- Keeps the steel piston of an electric actuator centred in its tube, so that metal never rubs on metal.
- Tube: honed steel, 112 mm bore, greased.
- Seat on the piston: 107 mm diameter, 18 mm high. A 110 mm shoulder closes it on one side; a bolted flange closes the other after the ring is on.
- Motion: 645 mm stroke, up to 0.8 m/s for seconds; the piston also turns up to 30° either way.
- Side load: allow 4 kN at full reach, for the leaning leg's own weight during hard heave.
- Temperature: may rise 50 K above that of assembly.
- It needn't seal; air may pass.
- 72 a year.

Heat decides the shape. Acetal slides well on greased steel, but it grows about 0.11 mm per metre and kelvin. A closed ring would gain 0.6 mm in diameter over 50 K, and it has only 0.3 mm of play in the tube, so it would jam. I cut an 8 mm slit through it. The same warming lengthens the ring by 1.9 mm, which the slit takes up.

The ring is turned to 111.7 mm outside and 106.9 mm inside. It springs lightly onto the 107 mm seat and stays there during assembly. At 17.8 mm high it has 0.2 mm of end play.

The 4 kN side load spreads over 111.7 × 16.8 mm between the chamfers, about 2.1 MPa. Chamfers of 0.5 mm on the round edges help it onto the seat and into the tube. Turning needs no mould, which 72 rings a year would hardly repay.

CAD program (CadQuery, mm):

```python
"""Guide ring."""

import cadquery as cq


def half_section(outside, inside):
    """The sketch that is revolved: outside and inside are (diameter, z), both from the bottom up."""
    points = [(d / 2, z) for d, z in [*outside, *reversed(inside)]]
    return cq.Workplane("XZ").polyline(points).close()


def shaft(d, low, high, edge=0.5):
    return [(d - 2 * edge, low), (d, low + edge), (d, high - edge), (d - 2 * edge, high)]


def bore(d, low, high, edge=0.5):
    return [(d + 2 * edge, low), (d, low + edge), (d, high - edge), (d + 2 * edge, high)]


TUBE_BORE = 112
RING_SEAT = 107
RING_H = 18
RING_SLIT = 8
GUIDE_RING = (shaft(TUBE_BORE - 0.3, 0, RING_H - 0.2), bore(RING_SEAT - 0.1, 0, RING_H - 0.2))

ring = half_section(*GUIDE_RING).revolve(360, (0, 0), (0, 1))
slit = cq.Workplane("XY").box(RING_SLIT, TUBE_BORE, RING_H, centered=(True, False, False))
ring = ring.cut(slit)  # the ring has room to warm

result = ring
```
